- What it does: forms the back of the index fingertip on a therapy glove whose actuator is clipped on top.
- Origin: the middle of the cross seam at its rear; x toward the tip.
- It butts against a flat cloth band 25 mm wide and 2 mm thick.
- Studs of 3 mm diameter pass through at x = 6, 28.2 and 37.2, on the centre line, and fix the clips' positions.
- The front clip's foot is 13 mm wide and ends at x = 39. A row of stitching runs 2 mm inside the edge and must clear that foot by about 1 mm, because it is sewn first and the foot needs flat cloth.
- A palm-side pocket is sewn to the edge afterwards, and is cut to suit.
- The finger's last joint lies under x = 20 and bends by up to 55°. The back must lengthen there by about 10 mm with little force.
- Volume: 30,000 a year.

Stretch decides the material: four-way stretch knit on open-cell foam, 2 mm thick, gives at the joint without using up much of the actuator's force. The piece is flat, so one stroke of a steel-rule die cuts the outline and the holes together and keeps the clips in line.

The sides carry on the band's 25 mm width and end in a half circle of 12.5 mm radius, which the machine can follow without a stop. Its centre lies at x = 32.5, so the tip is at 45 mm. There the stitch row has a radius of 10.5 mm, while the corner of the clip's foot is 9.2 mm from the centre. With half a thread taken off, about 1 mm remains.

The holes are 3.2 mm for the 3 mm studs: close enough to place the clips, and loose enough to thread by hand. The rear edge is square and butts on the band, without an allowance.

CAD program (build123d, mm):

```python
"""Index tip back. Here x counts from the rear end of the finger's actuator, so the brief's origin, the cross seam, lies at x = 80."""

from itertools import accumulate
from build123d import *

CLOTH = 2
FOLD_R, THICK_FOLD_R = (0.7, 0.3), (0.73, 0.29)  # crest and root, on the outside; the thickest wall has a fuller crest, so that its inside is no notch
JOINT_FOLDS, LONG_FOLDS, SHORT_FOLDS = (16, 8, 0.42, FOLD_R), (22, 11, 0.58, THICK_FOLD_R), (20, 10, 0.52, FOLD_R)
ANCHOR_L = 18
STUD_PITCH = 12
TIP_PITCH = 9
STUD_HOLE = 3.2
TIP_STUDS_AT = 1.7
BASE_PLATE, MIDDLE_PLATE, TIP_PLATE = (17, 10, STUD_PITCH), (10, 10, STUD_PITCH), (9.5, 8.5, TIP_PITCH)  # behind and ahead of the studs' middle, and their pitch
FLANGE_T = 3
LONG, SHORT = (JOINT_FOLDS, JOINT_FOLDS, LONG_FOLDS), (JOINT_FOLDS, SHORT_FOLDS)
SECTIONS = {"thumb": SHORT, "index": LONG, "middle": LONG, "ring": LONG, "little": SHORT}
REACH = {"index": 125, "middle": 129, "ring": 126, "little": 96}
WIDTH = {"thumb": 28, "index": 25, "middle": 25, "ring": 25, "little": 22}


def anchors_along(name):
    """Where each anchor of a digit begins; the last is the tip's."""
    return list(accumulate((ANCHOR_L + length for length, *_ in SECTIONS[name]), initial=FLANGE_T))


def plates_along(name):
    """The middle of each anchor's pair of studs."""
    *starts, tip = anchors_along(name)
    return [*(start + ANCHOR_L / 2 for start in starts), tip + TIP_STUDS_AT]


def plate_sizes(name):
    return [BASE_PLATE, *[MIDDLE_PLATE] * (len(SECTIONS[name]) - 1), TIP_PLATE]


def studs_along(name):
    return [middle + way * pitch / 2 for middle, (*_, pitch) in zip(plates_along(name), plate_sizes(name)) for way in (-1, 1)]


def seams_along(name):
    """The cross seams of a digit's back; the band on each side has a stud of the anchor above."""
    return plates_along(name)[1:-1]


def tip_centre(name):
    """Along a finger: where its round tip begins."""
    return REACH[name] - WIDTH[name] / 2


name = "index"
name = name
start = seams_along(name)[-1]
end = tip_centre(name)
closed = True

with BuildPart() as back:
    with BuildSketch():
        with Locations((start, 0)):
            Rectangle(end - start, WIDTH[name], align=(Align.MIN, Align.CENTER))
        if closed:
            with Locations((end, 0)):
                Circle(WIDTH[name] / 2)
        with Locations(*((along, 0) for along in studs_along(name))):
            Circle(STUD_HOLE / 2, mode=Mode.SUBTRACT)
    extrude(amount=CLOTH)

result = back.part
```
